The front edge of a carrier's load deck is a rail that also houses pull-out arms. Datum: the rail's middle, y along it, z up.

- Arms are 50 mm square. One goes in from each end to widen the deck, and it should rattle as little as sliding by hand allows.
- An arm carries 1,960 N, up to 388 mm beyond the rail's end.
- Hand screws hold the arms from the front at y ±150, level with the arm's middle as it lies in the rail. Their M12 weld nuts have a 14.8 collar.
- A lock rod crosses at y 0, z 4, in a sleeve of 16 outside.
- Sockets of other arms stand beyond y ±304.
- The deck's plate is welded on at z 30. Below z -44 the hull passes.
- Rain gets in and must get out.
- 150 a year, all welded into the deck.

The rail is a beam and a slide at once, so a standard square tube does both jobs. I saw it from 60 x 60 x 4 S355. Its 52 mm bore gives a 50 mm arm 1 mm on each side, enough for paint and dirt, but not for the weld bead inside a plain tube's seam as well. That bead can stand 1 mm high or more and jam the arm, so I order the tube with its inner bead removed.

The arm bends the rail with 1,960 x 0.388 = 760 N m. With a section modulus of about 15 cm³ that is 51 MPa.

It is 604 long, so each end stays 2 mm clear of the neighbouring socket. Both ends are open: arms go in there and water runs out.

Two 15 mm holes in the front wall centre the weld nuts' collars. They lie 1 mm below the middle, because an arm rests on the tube's floor. A 16.5 mm hole through both walls takes the lock rod's sleeve, which then also stops an arm that is pushed in too far. A 16 mm hole would be no larger than the sleeve, which might not go in; the sleeve's welds close the gap of 0.25 mm all round. The side holes lie near mid-height, where bending stress is small.

CAD program (OpenSCAD, mm):

```openscad
// Front rail. Open at both ends, so that the arms can also widen the deck.
//
// The origin is the rail's middle. Here x lies along the rail, where the brief has y; y points forward and z up.
// The tube is ordered with its inner weld bead removed, so that the arms slide freely.

$fn = 96;

TOP_Z = 323;
TOP_T = 10;
PAD_FLOOR = 10;
RING_Z = TOP_Z + TOP_T + PAD_FLOOR;
INDEX_T = 8;
DECK_W = 730;
DECK_Z = 411;
TREAD_T = 3;
TUBE = 60;
RAIL_WALL = 4;
TUBE_R = 6;
TUBE_Z = DECK_Z - TREAD_T - TUBE / 2;
CROSS_L = DECK_W - 2 * TUBE;
END_RAIL_L = CROSS_L - 6;
ARM = 50;
ARM_PLAY = (TUBE - 2 * RAIL_WALL - ARM) / 2;
END_CLAMP_Y = 150;
ROD_SLEEVE_D = 16;
SLEEVE_PLAY = 0.5;  // lets the sleeve pass through both walls; its welds close the gap
SLEW_B = 35;  // height of the slewing ring under the deck
LOCK_Z = RING_Z + SLEW_B + INDEX_T / 2;

module rounded_square(size, radius) {
    offset(r = radius)
        square(size - 2 * radius, center = true);
}

module box_section(size, wall_t, radius) {
    difference() {
        rounded_square(size, radius);
        rounded_square(size - 2 * wall_t, radius - wall_t);
    }
}

CLAMP_HOLE = 15;  // takes the collar of a DIN 929 M12 weld nut
LOCK_RISE = LOCK_Z - TUBE_Z;
length = END_RAIL_L;
wall_t = RAIL_WALL;
radius = TUBE_R;
outer_holes = [-END_CLAMP_Y, END_CLAMP_Y];
cross_hole = ROD_SLEEVE_D + SLEEVE_PLAY;

module tube() {
    difference() {
        rotate([90, 0, 90])
            linear_extrude(height = length, center = true)
                box_section(TUBE, wall_t, radius);
        for (x = outer_holes)
            translate([x, 0, -ARM_PLAY])
                rotate([-90, 0, 0])
                    cylinder(d = CLAMP_HOLE, h = TUBE);
        translate([0, 0, LOCK_RISE])
            rotate([-90, 0, 0])
                cylinder(d = cross_hole, h = 2 * TUBE, center = true);
    }
}

tube();
```
